We need the upright wall that ties a pallet stacker's legs, mast and rear chassis together; 200 a year, indoors. x is from the truck's middle, z from the floor.

- Side plates: inner faces at x ±392. A cross tie sits on top at z 825. The legs' underside is at z 18.
- Legs, centred on x ±190: two 15 mm bars each, 120 over both, pass through unbroken up to z 150. Between them run plates whose outer faces are at z 18 and 78. Each leg brings 6.2 kNm.
- A scanner with its bracket, 116 wide, z 122 to 210, goes in from the front; two M4 at x ±40, z 232.
- Behind: a 19 kg power pack on two M10 at x -20 and 40, z 575; a contactor on M5 at x -140, z 418 and 522.
- In front: a wire encoder on M5 at x 28 and 112, z 52, its plug between them; an M12 x 1 switch at x 330, z 162.5.

A moving crossbar passes 8 mm in front of the wall.

The wall has to locate many neighbours and let the legs through whole. One laser-cut S355 plate, 784 wide and 8 thick, does both and welds well to the frame.

Each leg gets an opening 121 wide up to z 78, then two 16 mm slots up to z 150. The bars so pass with 0.5 mm to spare on each side, and their bending moment stays in them instead of crossing a weld. The tongue left between the slots steadies them.

The scanner's window is 130 wide, from z 116 to 214, with 6 mm corner radii.

An M10 cap head is 10 high and would hit the crossbar that passes at 8. The power pack's two holes are therefore countersunk from the front, 5.5 deep, which leaves 2.5 mm of straight hole. The other fixings are tapped straight into the plate: 8 mm gives an M5 ten turns and the M12 x 1 switch eight, so no nuts are needed behind. A 20 mm hole passes the encoder's plug.

The part in build123d (millimetres):

```python
"""Front wall."""

from build123d import *

RIGHT = (1, 0, 0)
FRONT = (0, -1, 0)
BACK = (0, 1, 0)
SIDES = (-1, 1)  # left and right
FORK_LOW = 90
FORK_HIGH = 2500
RAM_RESERVE = 15  # of the rams' stroke lies beyond the upper limit switch, and the pump runs down in it
STROKE = (FORK_HIGH - FORK_LOW) / 2 + RAM_RESERVE
POST_FOOT = 30
LOWER_TIE_Z = 825
INNER_TIE_H = 80
INNER_TIE_Z = 130
LIMIT_X = 330
LIMIT_LEAD = 2.5  # the lower switch sees the inner tie so far before the rams bottom: down means forks under 95
LIMIT_Z = POST_FOOT + INNER_TIE_Z + LIMIT_LEAD, POST_FOOT + STROKE - RAM_RESERVE + INNER_TIE_Z + INNER_TIE_H
FORK_X = 190
WIRE_X = 70
DRAW_WIRE_Z = 52
DRAW_WIRE_EARS = 42
LEG_W = 120
LEG_Z = 18
LEG_H = 60
LEG_BAR_T = 15
LEG_GAP = LEG_W - 2 * LEG_BAR_T
HAUNCH_Z = 150
WALL_T = 8
SIDE_T = 6
BODY_X = 398
BAY_X = BODY_X - SIDE_T
WINDOW_W = 130
WINDOW_Z = (116, 214)
SCANNER_BRACKET_SCREW = (40, 232)
SMALL_WAY_D = 20
PACK_X = 10
PACK_Z = 575
PACK_BOLT_X = 30
PACK_HOLE_D, PACK_SINK_D = 11.5, 22.5  # the power pack's screws lie flush in the wall, as the inner tie passes them
PANEL_UNITS = {"fuse": (-130, 747, 80, 60, 55), "traction": (0, 752, 170, 140, 55), "module": (130, 786, 70, 90, 55), "isolator": (210, 786, 70, 90, 55),
               "logic fuse": (281, 766, 26, 44, 30), "contactor": (347, 786, 60, 90, 55), "branches": (240, 678, 130, 60, 55),
               "steering": (185, 556, 110, 120, 55)}
WALL_UNITS = {"charging": (-140, 470, 60, 90, 55)}  # on the back of this wall: x and z of the middle, width, height, depth
BOX_UNITS = {"computer": (-110, 222, 180, 110, 55), "safety": (150, 235, 100, 80, 55),
             "radio": (-150, 85, 80, 60, 28), "converter": (-40, 85, 100, 60, 32), "terminals": (196, 92, 36, 70, 66)}


def outline(*corners, plane=Plane.XY):
    """A closed sketch through corners (u, v) or (u, v, radius)."""
    with BuildSketch(plane) as sketch:
        with BuildLine():
            Polyline(*[corner[:2] for corner in corners], close=True)
        make_face()
        for u, v, radius in (corner for corner in corners if len(corner) == 3):
            fillet(sketch.vertices().sort_by_distance((u, v, 0))[0], radius)
    return sketch.sketch


def both_sides(*corners):
    """The corners of a right half, and those of its mirror image."""
    return [*corners, *[(-u, *rest) for u, *rest in reversed(corners)]]


def facing(point, way):
    """A place whose z axis points that way: a screw's head, or a hole's mouth."""
    return Plane(origin=point, x_dir=BACK if way[0] else RIGHT, z_dir=way).location


def grid_of(width, height, centre=(0, 0)):
    return [(centre[0] + u * width / 2, centre[1] + v * height / 2) for v in SIDES for u in SIDES]


def holes(d, points, plane=Plane.XY, depth=100):
    """Holes through the piece that is being built, square to plane."""
    with Locations(*[plane.location * Pos(*point) for point in points]):
        Cylinder(d / 2, 2 * depth, mode=Mode.SUBTRACT)


def slab(x, y, z, radius=0, mode=Mode.ADD):
    """A block between the limits x, y and z, its upright edges rounded."""
    with BuildSketch(Plane.XY.offset(min(z))) as plan:
        with Locations((sum(x) / 2, sum(y) / 2)):
            Rectangle(abs(x[1] - x[0]), abs(y[1] - y[0]))
        if radius:
            fillet(plan.vertices(), radius)
    extrude(plan.sketch, amount=abs(z[1] - z[0]), mode=mode)


def about(size, middle=0):
    return middle - size / 2, middle + size / 2


SCANNER_BRACKET_HOLES = [(side * SCANNER_BRACKET_SCREW[0], SCANNER_BRACKET_SCREW[1]) for side in SIDES]
PACK_HOLES = [(PACK_X + side * PACK_BOLT_X, PACK_Z) for side in SIDES]


def unit_ears(width, height):
    """Where the screws of a boxed electrical unit sit: two in each of its lips, or one if it is narrow."""
    return grid_of(width - 20, height + 14) if width > 90 else [(0, side * (height / 2 + 7)) for side in SIDES]


PANEL_HOLES, WALL_UNIT_HOLES, MOUNT_UNIT_HOLES = ([(x + u, z + v) for x, z, width, height, _ in units.values() for u, v in unit_ears(width, height)]
                                                  for units in (PANEL_UNITS, WALL_UNITS, BOX_UNITS))

outer, inner = LEG_W / 2 + 0.5, LEG_GAP / 2 - 0.5
notch = both_sides((-inner, LEG_Z + LEG_H), (-inner, HAUNCH_Z), (-outer, HAUNCH_Z), (-outer, LEG_Z))
with BuildPart() as wall:
    slab(about(2 * BAY_X), (0, WALL_T), (LEG_Z, LOWER_TIE_Z))
    for side in SIDES:
        extrude(outline(*[(side * FORK_X + x, z) for x, z in notch], plane=Plane.XZ), amount=WALL_T, dir=BACK, mode=Mode.SUBTRACT)
    extrude(outline(*both_sides(*[(WINDOW_W / 2, z, 6) for z in WINDOW_Z]), plane=Plane.XZ), amount=WALL_T, dir=BACK, mode=Mode.SUBTRACT)
    holes(12, [(LIMIT_X, LIMIT_Z[0])], Plane.XZ)  # M12 x 1
    holes(SMALL_WAY_D, [(WIRE_X, DRAW_WIRE_Z)], Plane.XZ)
    holes(5, [*[(WIRE_X + side * DRAW_WIRE_EARS, DRAW_WIRE_Z) for side in SIDES], *WALL_UNIT_HOLES], Plane.XZ)
    holes(4, SCANNER_BRACKET_HOLES, Plane.XZ)
    with Locations(*[facing((x, 0, z), FRONT) for x, z in PACK_HOLES]):
        CounterSinkHole(PACK_HOLE_D / 2, PACK_SINK_D / 2, WALL_T, counter_sink_angle=90)

result = wall.part
```
